The hood covers a pool robot's filters and lifts off to empty them; water stands on both sides of it, and it dries in the sun. Its datum is on the floor, x rearward. The body's rim is 358 by 374 mm, passes z 173 at x 0 and rises 9° to the rear. A panel, 223 by 183 mm and 3 mm thick, lies flush in the crown on screws at (-72, ±70) and (75, ±55). Its recess hangs through from x -102 to 41, within y ±67. Its lever hooks the hood down, with 0.9 mm of play. Handle housings stand from x -70.5 to 74.8 beyond y ±149.5, and a cable cover, 46 mm long at x 2, beyond y 107. Side plates face inward at y ±146. Filter lids lie at z 150 while the pump's suction squeezes the filters' sponge gaskets by 1 mm, centred 90 mm before and behind x 12, with 10 mm high grips ±14 mm away, and must not rise. 20,000 a year.

The hood holds back no pressure, so a 3 mm shell is enough and its rim needs no seal. ASA keeps its colour and toughness in the sun.

The crown steps down by 3.4 mm to a ledge, so the 3 mm panel lies flush with a small gap under it. Four cups take the panel's bosses, with screws from below where nobody sees them. A window lets the panel's recess hang through, and three notches clear the housings and the cable cover.

Four tabs, 36 mm long, hang between the side plates with 0.8 mm of play on each side and centre the hood as it drops on. Four hollow posts end 0.9 mm above the filter lids. They stop a filter from floating out of its seat. While the pump runs, its suction holds each filter down with 40 N, and the lids stay at z 150. With the pump off, they do rise: the gaskets can push them up by 1 mm, and so lift the hood by 0.1 mm, and air caught in a filter can float them up until the lever stops the hood, by 0.9 + 0.9 = 1.8 mm. The filters then stand 0.8 mm off the sponge, until the suction pulls them back as the pump starts. Longer posts would let the lids rise less, but the gaskets would then lift the hood further each time the pump stops. A lifted hood does no harm at a rim without a seal. All these features stand upright, so the mould needs no slides.

The posts stand at y ±88.5, where the two front ones just clear the step round the panel and leave the panel its gap of 0.5 mm. These two widen to 15.5 mm under the crown, so at y ±88 they would reach 0.4 mm past the step and leave only 0.1 mm beside the panel's edge, and a panel that comes out slightly wide wouldn't drop in.

CAD program (CadQuery, mm):

```python
"""Hood."""

import math
import cadquery as cq

WALL = 3
THIN = 2.5  # the ledge under the top panel, and the floors of the cups
SEAM = 0.5  # gap between neighbouring covers
DRAFT = 1
FINE_DRAFT = 0.6  # on the tabs and the posts
STACK = 0.9  # clearance at the end of a long chain of pieces
CLEAR = {2.9: 3.2, 3: 3.4, 3.5: 3.9, 4: 4.5, 4.2: 4.6, 5: 5.5}
BOSS = {2.9: 6.5, 3.5: 7.5, 4.2: 9}
FRONT_AXLE, REAR_AXLE = -150, 174
MID = (FRONT_AXLE + REAR_AXLE) / 2  # the chassis is symmetric about this x
DECK_Z, DECK_TILT = 173, 9
DECK = cq.Plane((0, 0, DECK_Z), (1, 0, 0), (0, 0, 1)).rotated((0, -DECK_TILT, 0))
HOOD_EDGE = 1.8  # the hood's edge stands back from the body's
SEAM_RING = (0, -162, 140, -74, 187, 92, 128, 196, 40, 160, 160, 50)
HOOD_RINGS = [
    (-4, -173, 150, -78, 192, 95, 135, 209, 42, 160, 160, 52),
    SEAM_RING,
    (6, -148, 127, -68, 179, 88, 118, 179, 37, 155, 155, 46),
    (13, -137, 114, -61, 169, 84, 108, 164, 34, 150, 150, 42),
    (24, -127, 99, -50, 154, 78, 97, 149, 30, 140, 140, 36),
    (38, -120, 83, -35, 135, 70, 87, 138, 26, 130, 130, 30),
    (52, -116, 72, -20, 119, 62, 81, 131, 24, 120, 120, 26),
    (70, -113, 63, -2, 102, 56, 76, 126, 22, 110, 110, 24),
    (98, -110, 52, 10, 80, 54, 64, 121, 20, 100, 100, 22)]
CROWN_ROWS = [(-140, 17, 1), (-120, 39, 2), (-90, 63, 12), (-58, 79, 20), (-20, 90, 23), (15, 92.5, 23), (50, 90, 21), (80, 85, 18), (112, 74, 14), (145, 57, 10)]
CROWN_Y = 125
TOP_HALF, TOP_RADII = [(-119, 71), (-45, 88), (30, 93), (104, 74)], [18, 250, 200, 14]  # plan of the top panel
TOP_SCREWS = [(-72, 70, 214), (-72, -70, 214), (75, 55, 248), (75, -55, 248)]  # x, y, foot of the boss
PUMP_X = 2
GRILLE_L = 72
POCKET_FRONT, POCKET_BACK = (-99, 50), (10, 64.5)  # x, y of corners of the top panel's recess
HOLD_DOWN = (92, 88.5)  # posts that keep the filters and their lids down, x from the middle and y; the front ones just clear the step round the top panel
HOOD_TABS, HOOD_TAB_L, HOOD_TAB_T, HOOD_TAB_GAP = [(-92, 152), (110, 178)], 36, 1.6, 0.8  # x, z of their lower edges
CABLE_AT = (PUMP_X, 136)
CABLE_COVER_L = 46
CABLE_COVER_Y = 107
SLIDE_L, SLIDE_H, SLIDE_R, SLIDE_EDGE_R = 144, 48, 30, 12
PAD_Y = 194
SLOT_H = 24
SLIDE_U = SLOT_H * math.tan(math.radians(DECK_TILT))  # the handle stands over x = 0
PLATE_Y = (146, 149.5)
FILTER_Z = (31, 148)
FILTER_WALL = 2


def tan(degrees):
    return math.tan(math.radians(degrees))


def whole(half):
    """The outline, anticlockwise, of which half is the side at +y, from front to rear."""
    return [(x, -y) for x, y in half] + half[::-1]


def grown(points, by):
    """An anticlockwise outline with each edge moved outward; by: one distance, or one for the edge before each corner."""
    corners, count = [cq.Vector(p) for p in points], len(points)
    moves = by if isinstance(by, list) else [by] * count
    ways = [(corners[i] - corners[i - 1]).normalized() for i in range(count)]
    out = []
    for i in range(count):
        m, n = (cq.Vector(w.y, -w.x) for w in (ways[i], ways[(i + 1) % count]))
        s, t, c = moves[i], moves[(i + 1) % count], m.dot(n)
        out.append(corners[i] + (m * (s - c * t) + n * (t - c * s)) * (1 / (1 - c * c)))
    return out


def rounded(workplane, points, radii, grow=0):
    """The wire of an anticlockwise outline with rounded corners, grown outward."""
    corners, count = [cq.Vector(p) for p in points], len(points)
    convex = [math.copysign(1, (corners[i] - corners[i - 1]).cross(corners[(i + 1) % count] - corners[i]).z) for i in range(count)]
    radii = [max(r + grow * c, 0.3) if r else 0 for r, c in zip(radii, convex)]
    corners = grown(points, grow)
    arcs = []  # start, middle and end of each corner
    for i, (corner, r) in enumerate(zip(corners, radii)):
        back = (corners[i - 1] - corner).normalized()
        ahead = (corners[(i + 1) % count] - corner).normalized()
        half = back.getAngle(ahead) / 2
        run = r / math.tan(half)
        middle = corner + (back + ahead).normalized() * (r / math.sin(half) - r)
        arcs.append([(p.x, p.y) for p in (corner + back * run, middle, corner + ahead * run)])
    outline = workplane.moveTo(*arcs[-1][2])
    for r, (start, middle, end) in zip(radii, arcs):
        outline = outline.lineTo(*start)
        if r:
            outline = outline.threePointArc(middle, end)
    return outline.close()


def Peg(d, start, end, draft=DRAFT, x=0, y=0):
    """A drafted pin, boss or hole along z: d across at start, narrower toward end."""
    height = end - start
    return cq.Workplane(obj=cq.Solid.makeCone(d / 2, d / 2 - height * tan(draft), height, cq.Vector(x, y, start)))


def Prism(points, radii, start, end, grow=0):
    """An upright extrusion of an outline."""
    return rounded(cq.Workplane("XY").workplane(offset=start), points, radii, grow).extrude(end - start)


FAR = 600  # beyond every piece


def above_deck(h=0):
    return cq.Workplane(DECK).workplane(offset=h).rect(2 * FAR, 2 * FAR).extrude(FAR)


def ring_outline(row):
    _, front, front_y, first, side, last, rear_y, rear = row[:8]
    return [cq.Vector(p) for p in whole([(front, front_y), (first, side), (last, side), (rear, rear_y)])], [*row[8:], *row[:7:-1]]


def ring_loft(rows, depth):
    """The smooth solid through rings that lie parallel to the deck, depth under its surface."""
    rings = []
    for k, row in enumerate(rows):
        before, after = rows[max(k - 1, 0)], rows[min(k + 1, len(rows) - 1)]
        (here, radii), (first, _), (last, _) = (ring_outline(r) for r in (row, before, after))
        moves = []
        for i in range(len(here)):
            way = (here[i] - here[i - 1]).normalized()
            run = cq.Vector(way.y, -way.x).dot(last[i] + last[i - 1] - first[i] - first[i - 1]) / 2
            moves.append(-depth * math.hypot(1, run / (after[0] - before[0])))
        level = cq.Workplane(DECK).workplane(offset=row[0])
        rings.append(rounded(level, grown(here, moves), [r - depth for r in radii]).val())
    return cq.Workplane(obj=cq.Solid.makeLoft(rings))


def opening(inset, height):
    """An upright prism on the hood's outline, from the deck up."""
    outline = rounded(cq.Workplane(DECK), *ring_outline(SEAM_RING), -inset).val()
    return cq.Workplane(obj=cq.Solid.extrudeLinear(outline, [], cq.Vector(0, 0, height)))


def sky(depth):
    """All that lies above the hood's crown, or above the surface that runs depth under it."""
    sections = []
    for k, (u, crown, fall) in enumerate(CROWN_ROWS):
        before, after = CROWN_ROWS[max(k - 1, 0)], CROWN_ROWS[min(k + 1, len(CROWN_ROWS) - 1)]
        slope, drop = (after[1] - before[1]) / (after[0] - before[0]), fall * (CROWN_Y / 100) ** 2
        edge = crown - drop - depth * math.hypot(1, slope, 2 * drop / CROWN_Y)
        section = (
            cq.Workplane(cq.Plane(DECK.toWorldCoords((u, 0, 0)), (0, 1, 0), DECK.xDir))
            .moveTo(-CROWN_Y, edge)
            .threePointArc((0, crown - depth * math.hypot(1, slope)), (CROWN_Y, edge))
            .lineTo(CROWN_Y, 180)
            .lineTo(-CROWN_Y, 180)
            .close()
        )
        sections.append(section.val())
    return cq.Workplane(obj=cq.Solid.makeLoft(sections))


def dome(depth):
    return ring_loft(HOOD_RINGS, depth).cut(sky(depth))


HOOD_LOW, HOOD_HIGH = 170, 290  # the upright cuts in the crown run between these heights
LEDGE_DEPTH = WALL + 0.4  # the hood's floor under the top panel


def top_outline(grow):
    return Prism(whole(TOP_HALF), TOP_RADII + TOP_RADII[::-1], HOOD_LOW, HOOD_HIGH, grow)


def hood_window(grow=0):
    """The hood's opening for the recess of the top panel."""
    return Prism(whole([POCKET_FRONT, (PUMP_X + GRILLE_L / 2, POCKET_BACK[1] + 3.5)]), [14, 8, 8, 14], HOOD_LOW, HOOD_HIGH, 5 + grow)


def layer(prism, top, bottom):
    """The part of a prism that lies between two depths under the crown."""
    return prism.intersect(sky(bottom)).cut(sky(top))


def slide_notches():
    """Room for the slide housings."""
    front, rear = (DECK.toWorldCoords((SLIDE_U + way * (SLIDE_L / 2 + SEAM), 0, h)).x for way, h in ((-1, SLIDE_H - SLIDE_R + 2), (1, 0)))
    housing = Prism([(front, PLATE_Y[1] - SEAM), (rear, PLATE_Y[1] - SEAM), (rear, PAD_Y), (front, PAD_Y)], [SLIDE_EDGE_R, SLIDE_EDGE_R, 0, 0], 0, FAR)
    return housing.mirror("XZ", union=True)


def cable_notch():
    """Room for the cable cover."""
    front, rear = CABLE_AT[0] - CABLE_COVER_L / 2, CABLE_AT[0] + CABLE_COVER_L / 2
    return Prism([(front, CABLE_COVER_Y), (rear, CABLE_COVER_Y), (rear, PAD_Y), (front, PAD_Y)], [8, 8, 0, 0], HOOD_LOW, HOOD_HIGH, SEAM)


hood = dome(0).intersect(opening(HOOD_EDGE, 150)).cut(dome(WALL))
hood = hood.union(layer(top_outline(WALL), WALL / 2, LEDGE_DEPTH + THIN))

cup_top = sky(LEDGE_DEPTH + 1)
for x, y, foot in TOP_SCREWS:  # cups for the top panel's bosses
    hood = hood.union(Peg(12.5, foot - THIN, foot + 20, -DRAFT, x, y).cut(cup_top))
hood = hood.cut(top_outline(SEAM).intersect(sky(LEDGE_DEPTH)))
for x, y, foot in TOP_SCREWS:
    hood = hood.cut(Peg(BOSS[3.5] + 0.5, foot, foot + 25, -DRAFT, x, y))
    hood = hood.cut(cq.Workplane("XY", origin=(x, y, foot - THIN - 1)).circle(CLEAR[3.5] / 2).extrude(THIN + 2))

outside = above_deck(-3).cut(dome(WALL / 2))
tab_growth = 2 * 50 * tan(FINE_DRAFT)
tab = (
    cq.Workplane("XY")
    .rect(HOOD_TAB_L, HOOD_TAB_T)
    .workplane(offset=50)
    .rect(HOOD_TAB_L + tab_growth, HOOD_TAB_T + tab_growth)
    .loft(ruled=True)
)
for x, z in HOOD_TABS:
    for side in (-1, 1):  # they centre it between the side plates
        hood = hood.union(tab.translate((x, side * (PLATE_Y[0] - HOOD_TAB_GAP - HOOD_TAB_T / 2), z)).cut(outside))
for x in (MID - HOLD_DOWN[0], MID + HOLD_DOWN[0]):
    for y in (HOLD_DOWN[1], -HOLD_DOWN[1]):
        post = Peg(14, FILTER_Z[1] + FILTER_WALL + STACK, HOOD_HIGH - 40, -FINE_DRAFT, x, y)
        post = post.cut(Peg(11.6, FILTER_Z[1], HOOD_HIGH - 39, FINE_DRAFT, x, y))
        hood = hood.union(post.cut(outside))

hood = hood.cut(hood_window()).cut(slide_notches()).cut(cable_notch())

result = hood
```
